The laser scanner that finds weld seams for a robot needs a housing against knocks and spatter. It sits on a saddle on the forearm.

Origin: centre of the saddle's flat top, 62 mm in x and 42 mm in y; x is the way the scanner looks, z up. Two M3 screws come up at x = -10, y = 9 and x = 18, y = -9, and enter the scanner's base. They allow 3 mm of your metal.

The scanner is 38 x 26 x 44 mm (x, y, z), its middle at x = 5. Its lens is Ø18, centred 28 mm above its base, and ends at x = 27. A glass disc, Ø23.6 x 1.5, protects it. At the back goes an M16 x 1 panel socket, reaching 6 mm inside.

The scanner goes in from the side. Two lids will be designed to suit your part; each adds 1.5 mm. They are vented, so sealing isn't asked. Stay within 70 mm in x and z. 1,500 a year.

Open at both sides and equal in between, the case is a length of square hollow extrusion in 6063-T6: 62 x 62 mm outside, 3 mm wall, sawn to 39 mm. With two 1.5 mm lids it is 42 mm wide, flush with the saddle. The inside stays as extruded.

The 56 mm opening lets the 44 mm high scanner in from either side, with 12 mm left above it for its plug. With a 3 mm floor the lens lies at z = 31, the middle of the front wall. There a Ø20 hole clears the beam, and a Ø24 recess, 1.5 mm deep, takes the glass flush. The lens ends 1 mm behind the wall.

The back wall is threaded M16 x 1 for the socket, three turns in 3 mm.

Twelve Ø2.9 holes, two near each open edge in front, top and back, take M2.5 screws into the lids' edges. The floor has none, since the saddle covers it; it has only the two Ø3.4 holes that bolt saddle, case and scanner together.

CAD program (build123d, mm):

```python
"""Finder case. The origin is the middle of the case, 31 mm above the centre of the saddle's top.
FINDER_Z and SADDLE_SCREWS are measured from the forearm's axis, 49 mm under that top."""

from functools import cache
from build123d import *

CLEARANCE = {2.5: 2.9, 3: 3.4, 4: 4.5, 5: 5.5, 6: 6.6}
FINDER_SIDE, FINDER_WIDTH, FINDER_WALL, FINDER_Z = 62, 42, 3, 49
FINDER_MIDDLE = FINDER_Z + FINDER_SIDE / 2
LID = 1.5
LID_SPIGOT = 5
LID_SCREW_PITCH = 31
WINDOW_D, WINDOW, WINDOW_HOLE = 24, 1.5, 20
FINDER_SOCKET_THREAD = 16
DOWN = (Align.CENTER, Align.CENTER, Align.MAX)
FLIP = Rot(180, 0, 0)


def bored(places, d, depth, above=0):
    """Flat-ended or through holes down the -z of each place."""
    with Locations(*[p * Pos(0, 0, above) for p in places]):
        Cylinder(d / 2, depth + above, align=DOWN, mode=Mode.SUBTRACT)


SADDLE_GRIP = 3
SADDLE_SCREWS = [Pos(x, side * 9, FINDER_Z - SADDLE_GRIP) * FLIP for x, side in ((-10, 1), (18, -1))]
CASE_LENGTH = FINDER_WIDTH - 2 * LID
CASE_FRONT = Pos(FINDER_SIDE / 2, 0, 0) * Rot(0, 90, 0)
CASE_BACK = Pos(-FINDER_SIDE / 2, 0, 0) * Rot(0, -90, 0)


def lid_screws(y, r=FINDER_SIDE / 2):
    """Two in each of the case's front, top and back walls."""
    return [Rot(0, a, 0) * Pos(side * LID_SCREW_PITCH / 2, y, r) for a in (-90, 0, 90) for side in (1, -1)]


CASE_SCREWS = [p for side in (1, -1) for p in lid_screws(side * (CASE_LENGTH - LID_SPIGOT) / 2)]


def case_section():
    with BuildSketch() as sketch:
        RectangleRounded(FINDER_SIDE, FINDER_SIDE, 2)
        RectangleRounded(FINDER_SIDE - 2 * FINDER_WALL, FINDER_SIDE - 2 * FINDER_WALL, 1, mode=Mode.SUBTRACT)
    return sketch.sketch


@cache
def make_finder_case():
    with BuildPart() as part:
        extrude(Plane.XZ * case_section(), CASE_LENGTH / 2, both=True)
        bored(CASE_SCREWS, CLEARANCE[2.5], FINDER_WALL)
        bored([Pos(0, 0, -FINDER_MIDDLE) * p for p in SADDLE_SCREWS], CLEARANCE[3], SADDLE_GRIP + FINDER_WALL)
        bored([CASE_FRONT], WINDOW_HOLE, FINDER_WALL)
        bored([CASE_FRONT], WINDOW_D, WINDOW)
        bored([CASE_BACK], FINDER_SOCKET_THREAD, FINDER_WALL)
    return part.part


result = make_finder_case()
```
